- The face to which grippers are screwed, at the lower end of a lifting arm's drop tube. Datum: this face and the tube's axis; x points to the operator's handle, and angles run anticlockwise seen from above.
- Grippers have a 70 mm spigot up to 3.5 mm high, hollow inside 54 mm, and four M10 screws that come from below on a 114 mm circle at 0, 90, 180 and 270 degrees. A ground 8 mm dowel sits on that circle at 135 degrees.
- They take air by three spigots at x, y = (13, 13), (−13, 13) and (13, −13) mm. Each meets a self-sealing coupling with a G1/8 thread 9 mm long, whose head stays above the datum face.
- Drop tube above: 50.8 mm square, 4 mm wall, with the air lines inside. It must breathe at this end while it is welded and stoved.
- Load: 981 N hanging.
- 200 a year.

Most sizes follow from the grippers; what is left is thickness, the middle and how it is made. It is a ring cut from S235 plate, turned on both sides to 140 × 13 mm and welded to the tube. Each M10 screw carries only 981 / 4 = 245 N from the hanging load, and 13 mm gives it more than its own diameter in thread.

A recess 70 mm wide and 4 mm deep takes the gripper's spigot and also hides the couplings' heads, so a gripper can't crush them. The 9 mm left above the recess is just the couplings' thread length.

A 19 mm bore in the middle vents the tube. It leaves 4 mm of metal to each tapped port. The dowel's hole is finished to 8 H7, since it sets the gripper's angle each time one is changed.

The part in CadQuery (millimetres):

```python
"""Tool flange."""

import math
import cadquery as cq


def polar(radius, angles):
    return [(radius * math.cos(math.radians(a)), radius * math.sin(math.radians(a))) for a in angles]


def circle_of(count, diameter, start=0):
    return polar(diameter / 2, [start + 360 * k / count for k in range(count)])


SOCKET = 4
G18 = 9.728
WRIST_D, WRIST_T, WRIST_PILOT, WRIST_PCD = 140, 13, 70, 114
TOOL_SCREWS = circle_of(4, WRIST_PCD)
TOOL_PIN, TOOL_PIN_D, TOOL_PORTS = polar(WRIST_PCD / 2, [135]), 8, [(13, 13), (-13, 13), (13, -13)]  # H7, for the tool's dowel; G1/8, for the tool's close and open lines and its part-present signal
BORE, EDGE = 19, 0.8  # its bore vents the drop tube

result = (
    cq.Workplane("XY")
    .circle(WRIST_D / 2)
    .extrude(WRIST_T)
    .faces("<Z")
    .workplane()
    .hole(WRIST_PILOT, SOCKET)
    .edges("<Z or >Z")
    .chamfer(EDGE)
    .copyWorkplane(cq.Workplane("XY", origin=(0, 0, WRIST_T)))
    .hole(BORE)
    .edges("%CIRCLE")
    .edges(cq.selectors.RadiusNthSelector(0))
    .chamfer(EDGE)
    .copyWorkplane(cq.Workplane("XY", origin=(0, 0, WRIST_T)))
    .pushPoints(TOOL_SCREWS)
    .hole(10)
    .pushPoints(TOOL_PIN)
    .hole(TOOL_PIN_D)
    .pushPoints(TOOL_PORTS)
    .hole(G18)
)
```
